Six a year: the link between two passive ankle hinges of a leg exoskeleton. One hinge lets the foot point up and down, the other lets it tilt sideways. Origin: the tilt axis, which runs along y; x points to the foot, z outward.

- Tilt pin 4 mm, turning in this part and fixed in the foot's fork.
- Fork: 12.8 mm between its cheeks, with its floor 5 mm from the tilt axis. It must stop at 47° outward and 15° inward.
- Between part and cheeks go two washers 8 × 2. Behind the rear one lie a 0.3 mm shim and five disc springs of 8 mm, 0.4 mm each as fitted, pushing with 100 N.
- Ankle screw: M5, 9.5 mm of thread, along z at x −12.5. Its shoulder lands at z 5.5.
- A 4 × 12 stop pin stands 5 mm out of that face, at x −21.
- Body weight does not pass through it.

Washers, shim and springs need 6.3 mm across the hinge, and the fork is only 12.8 mm wide. They are therefore sunk into the flanks. At 12 mm wide the knuckle leaves 0.4 mm a side, and each washer stands out by just that. The front seat is 2 − 0.4 = 1.6 mm deep. The rear one is 1.6 + 0.3 + 2 = 3.9 mm. Between them 6.5 mm of metal is left to bear on the pin, in a reamed 4.03 mm hole.

The nose makes the tilt stops. Two flats, each 5 mm from the axis, face 47 degrees outward and 15 degrees inward, and the fork's floor lands flat on one or the other. Between them the nose is 0.1 mm lower, so the fork swings free.

The body is 11 mm high, which takes all the M5 thread. The stop pin is pressed 7 mm deep. The M5 thread and the rims round the seats, only 0.85 mm thick at the nose, call for 7075, milled from the side first.

The part in CadQuery (millimetres):

```python
"""Knuckle."""

from math import cos, radians, sin, tan
import cadquery as cq

TILT_OUT, TILT_IN = 47, 15
EDGE = 0.3
PIN_PRESS = 0.025
SHIM_T = 0.3
TILT_DISC, TILT_DISCS = (4.2, 8, 0.3, 0.55, 0.4), 5  # B 8: squeezed 0.75 in all, 100 N, and still 70 N after 0.3 of wear
STOP_R = 8.5
STOP_D = 4
STOP_SEAT = 7
KNUCKLE_W, KNUCKLE_H, KNUCKLE_TAIL, TILT_X, TILT_PIN, TILT_PLAY, NOSE_R, NOSE_PLAY = 12, 11, 12.5, 12.5, 4, 0.03, 5, 0.1
TILT_WASHER_T = 2
TILT_SEAT = 8.1
TILT_GAP = 0.4
TILT_SEAT_DEPTHS = (TILT_WASHER_T - TILT_GAP, TILT_WASHER_T - TILT_GAP + SHIM_T + TILT_DISCS * TILT_DISC[-1])  # front, rear


def polar(r, angle):
    return r * cos(radians(angle)), r * sin(radians(angle))


def nose_corners():
    """The knuckle's nose, on whose two flats the fork's floor lands."""
    half = KNUCKLE_H / 2
    (x0, z0), (x1, z1) = polar(NOSE_R, -TILT_IN), polar(NOSE_R, TILT_OUT)
    return [(x0 - (half + z0) * tan(radians(TILT_IN)), -half), (x0, z0), (x1, z1), (x1 - (half - z1) * tan(radians(TILT_OUT)), half)]


def knuckle_outline():
    tail, (low, first, last, high) = -TILT_X - KNUCKLE_TAIL, nose_corners()
    return (
        cq.Workplane("XZ")
        .moveTo(*first)
        .threePointArc(polar(NOSE_R - NOSE_PLAY, (TILT_OUT - TILT_IN) / 2), last)
        .lineTo(*high)
        .lineTo(tail, KNUCKLE_H / 2)
        .lineTo(tail, -KNUCKLE_H / 2)
        .lineTo(*low)
        .close()
    )


KNUCKLE_FLANKS = [
    (cq.Workplane("ZX", origin=(0, KNUCKLE_W / 2, 0)), ">Y"),
    (cq.Workplane("XZ", origin=(0, -KNUCKLE_W / 2, 0)), "<Y"),
]  # front, rear

part = knuckle_outline().extrude(KNUCKLE_W / 2, both=True)
for (flank, side), depth in zip(KNUCKLE_FLANKS, TILT_SEAT_DEPTHS):
    part = part.copyWorkplane(flank).circle(TILT_SEAT / 2).cutBlind(-depth)
    part = part.faces(side).edges(cq.selectors.RadiusNthSelector(0)).chamfer(EDGE)

pin_d = TILT_PIN + TILT_PLAY
stop_d = STOP_D - PIN_PRESS
part = (
    part.copyWorkplane(cq.Workplane("ZX", origin=(0, KNUCKLE_W / 2 - TILT_SEAT_DEPTHS[0], 0)))
    .cskHole(pin_d, pin_d + 2 * EDGE, 90, KNUCKLE_W)
    .copyWorkplane(cq.Workplane("XY", origin=(-TILT_X, 0, KNUCKLE_H / 2)))
    .hole(5, KNUCKLE_H)
    .copyWorkplane(cq.Workplane("XY", origin=(-TILT_X - STOP_R, 0, KNUCKLE_H / 2)))
    .cskHole(stop_d, stop_d + 2 * EDGE, 90, STOP_SEAT)
)

result = part
```
